The rear top of a site cart is closed round a fixed post of 114.3 mm diameter, which carries a 230 mm flange higher up and can't be taken off. Take the post's axis as origin, x to the rear. The opening runs from x = -421 to 209.5 and to 374.5 mm on both sides. On each side the frame has M6 threads at (-350, 353), (150, 353), (-410, 60) and (188, 60), and a signal lamp for a standard 22.3 mm hole stands at (105, 60). The deck keeps out dust and bears hand tools, nobody stands on it, and 20 carts are built a year.

Since the flange can't pass through a hole for the post, I split the deck along the centreline and slide each half in from its side. Everything lies mirrored, so one flat piece turned over makes the other half, and there is only one drawing for 40 pieces.

It is 2 mm DC01, laser-cut to 630.5 x 374 mm, and stops 0.5 mm short of the centreline, which leaves a 1 mm seam. The notch has a diameter of 118.3 mm, 2 mm clear of the post all round, so a slightly leaning post doesn't touch. The bare halves don't keep out dust: the seam is open by 1 mm and the ring round the post by 2 mm. So once both are screwed down, the seam gets a cloth tape 30 mm wide, and the post a self-adhesive foam strip, 10 mm high and 6 mm thick, wound round it and pressed down onto the deck. The strip still covers the ring where a leaning post widens it to 4 mm. Whoever takes the deck off has to renew both. Four 7.5 mm holes give the M6 screws room for the frame's scatter, and a 22.3 mm hole takes the lamp. I leave out any folded rim, because a fold would fix which face is up. The outline and the notch are brushed to a 0.3 mm break on both faces.

The part in FreeCAD (millimetres):

```python
"""Deck half."""

import FreeCAD as App
import Part
from FreeCAD import Vector

PANEL_HOLE = 22.3
DEBURR = 0.3  # the break on cut edges that a hand meets
FRAME_FRONT, FRAME_REAR, FRAME_HALF = -1028, 208, 373
FRAME_MID = (FRAME_FRONT + FRAME_REAR) / 2
RAIL_W = 40
RAIL_Y = FRAME_HALF - RAIL_W / 2
REAR_RAIL_X = FRAME_REAR - RAIL_W / 2
DECK_SCREWS = (-560, -60, 60, 560)
SEAM_SCREW_Y = 60
COVER_T = 1.5
DECK_T = 2
COVER_HOLE = 7.5  # for M6, with room for the welded frame's scatter
DECK_JOINT = FRAME_MID - 11
LAMP_X, LAMP_Y = 105, 60
PIPE_D = 114.3
DECK_HALF_SCREWS = [(FRAME_MID + x, RAIL_Y) for x in DECK_SCREWS[2:]] + [(x, SEAM_SCREW_Y) for x in (FRAME_MID, REAR_RAIL_X)]


def cut_outs(piece, d, points):
    """Round holes in the sheet at hand."""
    return piece.cut([Part.makeCylinder(d / 2, DECK_T + 2, Vector(x, y, -1)) for x, y in points])


def break_edges(piece, thickness):
    """Both rims of the outline, on the flat sheet at hand."""
    rims = [e for e in piece.Edges if e.BoundBox.ZLength < thickness / 2 and len(e.Vertexes) == 2]
    return piece.makeChamfer(DEBURR, rims)


def make_deck_half():
    # half the seam, which is taped over
    deck = Part.makeBox(FRAME_REAR + COVER_T - DECK_JOINT, FRAME_HALF + COVER_T - 0.5, DECK_T, Vector(DECK_JOINT, 0.5, 0))
    deck = deck.makeFillet(2, [e for e in deck.Edges if e.BoundBox.ZLength > DECK_T / 2])
    deck = cut_outs(deck, PIPE_D + 4, [(0, 0)])  # a foam strip round the post covers the gap
    deck = cut_outs(deck, COVER_HOLE, DECK_HALF_SCREWS)
    deck = cut_outs(deck, PANEL_HOLE, [(LAMP_X, LAMP_Y)])
    return break_edges(deck, DECK_T)


result = make_deck_half()
Part.show(result)
```
